In an 80 A breaker, this conductor leads the current from the cable clamp to the magnet coil.

Datum: rail face y = 0 (front negative), lower end of the case z = 0, pole's middle x = 0. Millimetres.

- Clamp: a steel cage around the conductor, 11 wide inside, centred on x = -4, from z = 3 to 15.
- The clamp screw bears on the conductor's front at y = -19.5. The cable is squeezed against its back, at y = -17.5, with 3.6 kN.
- Coil tail: round copper wire of 3.8, along x from 0 to -8, axis at y = -30.7, z = 28.2. It is to be welded on from the front.
- The conductor must stay behind the case's end face at z = 0.
- Loss below 0.5 W at 80 A.
- The case holds it in slots along its profile.
- 200,000 a year.

Clamp and coil lie 9.3 mm apart in depth, so the strip makes a double bend: up through the cage, forward at z = 20, then up again behind the coil's tail. Its front face there is at y = -28.8, just touching the 3.8 mm wire, and it ends at z = 30.2, so the whole wire has copper behind it for the weld.

The screw and cable faces fix 2 mm of thickness, and 10 mm of width fits the cage with 0.5 mm on each side. That is 20 mm², or 4 A/mm². Over about 34 mm the resistance is 0.0172 × 34 / 20 = 0.03 milliohm, which loses 0.2 W.

Pure copper conducts best and bends well. The inside radius equals the thickness, 2 mm, so a progressive die can form it without cracks. Width and thickness are constant, so little copper is wasted. The plate is silver plated.

The model, in CadQuery:

```python
"""Lower terminal plate. Here x = 0 is the plate's own middle, which lies at x = -4 in the pole; y and z are as in the brief."""

import cadquery as cq

TONGUE_Y = -18.5
TERM_W, TONGUE_T, TONGUE_END = 10, 2, 3  # width, thickness, z of the lower end
COIL_Y = -37.5
COIL_Z = 28.2
COIL_R = 6.8
COIL_WIRE = 3.8
TAIL_Y = COIL_Y + COIL_R + COIL_WIRE / 2
BEND_Z = 20
BEND_R = 2  # inside radius of the bends

h = TONGUE_T / 2
tail_y = TAIL_Y + 1
tail_end = COIL_Z + 2

# corners of the two bends, as (y, z)
inner = [(TONGUE_Y - h, BEND_Z - h), (tail_y + h, BEND_Z + h)]
outer = [(TONGUE_Y + h, BEND_Z + h), (tail_y - h, BEND_Z - h)]


def bend_edges(corners):
    first, second = [cq.selectors.NearestToPointSelector((0, y, z)) for y, z in corners]
    return first + second


result = (
    cq.Workplane("YZ")
    .polyline([
        (TONGUE_Y + h, TONGUE_END),
        outer[0],
        inner[1],
        (tail_y + h, tail_end),
        (tail_y - h, tail_end),
        outer[1],
        inner[0],
        (TONGUE_Y - h, TONGUE_END),
    ])
    .close()
    .extrude(TERM_W / 2, both=True)
    .edges(bend_edges(inner))
    .fillet(BEND_R)
    .edges(bend_edges(outer))
    .fillet(BEND_R + TONGUE_T)
)
```
